The forearm tube has to be joined to the elbow piece, and this part does it. Zero is the elbow's face, plus runs along the forearm.

The elbow's face has a Ø60 H7 pilot bore 3 mm deep and eight M5 hexagon screws at radius 36. They already stand in it, with heads 3.5 mm high and 8 mm across flats on Ø10 washers, one turn short of home; once the forearm is on, they can be reached only from the side. A Ø3 pin at the same radius, put in from the side, fixes the angle. A rubber band 12 mm wide then covers the screws, flush with Ø88.

The tube is Ø80, bored Ø76 H8 for 26 mm, and starts at 30 mm. Four leads of up to Ø3 pass through. The elbow's peak torque, 204 N m, bends this joint. 120 a year.

The screws are in place before the part arrives, so its rim must pass over their heads. Eight keyholes do this: eyes of Ø10.4 clear the washers, and a twist of 14° brings 5.5 mm slots under the heads. An open slot lets the pin in from the side.

It is turned from 6061-T6 tube and slotted on the mill.

- The rim is 6 mm thick. Behind it a neck of Ø58 leaves 6.8 mm for heads, washers and an open spanner.
- The neck carries everything. With a Ø50 bore, 204 N m gives 204,000 / 8,580 = 24 MPa nominal. Both corners have R1.5, which keeps the local peak down.
- The flare runs from Ø88 down to the tube's Ø80, so no step shows.
- A spigot of Ø75.85 × 25 mm leaves 0.075 mm a side for adhesive. Three Ø4 pins back the bond.

CAD program (CadQuery, mm):

```python
"""Root collar."""

import math
import cadquery as cq

CLEAR = 5.5
EYE = 10.4  # a keyhole's eye passes a face screw's head and washer
LEAD_IN = 0.5  # chamfer on bores and spigots
SLIP = 0.02  # a side, off a spigot
PORT_R, BOLT_R, TWIST, PILOT_R, NECK_R, BAND, COLLAR_RIM = 44, 36, 14, 30, 29, 12, 6
FACE_BOLTS, FACE_START = 8, 22.5
KEY_PIN = 3
KEY_ANGLE = 7
SPIGOT = 2
BAND_T = 2
BAND_ROOM = 0.8
FORE_TUBE = 80
FORE_WALL = 2.5
LAP = 25
TUBE_SKIM, TUBE_BOND = 0.5, 0.075  # a side: bored out of each end of a tube, and left for the adhesive
LAP_PIN, LAP_PIN_ANGLES = (4, 6), (60, 180, 300)  # flush pins back each bond
ROOT_COLLAR = 30
NECK_FILLET = 1.5  # in both corners of a collar's neck, under the seam band


def polar(r, angle):
    return r * math.cos(math.radians(angle)), r * math.sin(math.radians(angle))


def chamfered(points):
    """Corners (r, z) or (r, z, chamfer), with the chamfers drawn out."""
    out = []
    for before, corner, after in zip([points[-1], *points], points, [*points[1:], points[0]]):
        if len(corner) == 2:
            out.append(corner)
            continue
        here = cq.Vector(*corner[:2])
        for p in (before, after):
            out.append((here + (cq.Vector(*p[:2]) - here).normalized() * corner[2]).toTuple()[:2])
    return out


def keyhole():
    """The eyes pass over the screws that stand in the other face; once both faces are seated, a twist brings the slots under the heads."""
    inner, outer = BOLT_R - CLEAR / 2, BOLT_R + CLEAR / 2
    slot = (
        cq.Workplane("XY")
        .moveTo(outer, 0)
        .threePointArc(polar(outer, TWIST / 2), polar(outer, TWIST))
        .lineTo(*polar(inner, TWIST))
        .threePointArc(polar(inner, TWIST / 2), (inner, 0))
        .threePointArc((BOLT_R, -CLEAR / 2), (outer, 0))
        .close()
        .extrude(COLLAR_RIM)
    )
    eye = cq.Workplane("XY").moveTo(*polar(BOLT_R, TWIST)).circle(EYE / 2).extrude(COLLAR_RIM)
    return slot.union(eye)


length = ROOT_COLLAR
pilot, seat, start, r = PILOT_R - SLIP, PORT_R - BAND_T, BAND + BAND_ROOM, FORE_TUBE / 2
spigot = r - FORE_WALL + TUBE_SKIM - TUBE_BOND
bore = min(NECK_R - 4, spigot - 3)
points = chamfered([
    (r, length), (spigot, length), (spigot, length + LAP, 1),
    (spigot - 3, length + LAP, LEAD_IN), (spigot - 3, start + 5), (bore, start + 5, LEAD_IN),
    (bore, -SPIGOT, LEAD_IN), (pilot, -SPIGOT, LEAD_IN), (pilot, 0), (seat, 0, 0.3),
    (seat, COLLAR_RIM), (NECK_R, COLLAR_RIM), (NECK_R, start), (PORT_R, start),
])
drop = PORT_R - r
flare_r = round(((length - start) ** 2 + drop**2) / (2 * drop) + 1)

result = (
    cq.Workplane("XZ")
    .polyline(points)
    .radiusArc((r, length), flare_r)
    .close()
    .revolve(360, (0, 0, 0), (0, 1, 0))
    .edges("%CIRCLE")
    .filter(lambda e: abs(e.radius() - NECK_R) < 1e-3)
    .fillet(NECK_FILLET)
)

for i in range(FACE_BOLTS):
    result = result.cut(keyhole().rotate((0, 0, 0), (0, 0, 1), FACE_START + i * 360 / FACE_BOLTS))

# The way from outside to the face's key pin
key_width = KEY_PIN + 0.1
key_way = (
    cq.Workplane("XY")
    .center(*polar(BOLT_R + 5, KEY_ANGLE))
    .slot2D(10 + key_width, key_width, KEY_ANGLE)
    .extrude(COLLAR_RIM)
)
result = result.cut(key_way)

lap_pin = (
    cq.Workplane("YZ", origin=(r - 2 * LAP_PIN[1], 0, length + LAP / 2))
    .circle(LAP_PIN[0] / 2)
    .extrude(2 * LAP_PIN[1])
)
for angle in LAP_PIN_ANGLES:
    result = result.cut(lap_pin.rotate((0, 0, 0), (0, 0, 1), angle))
```
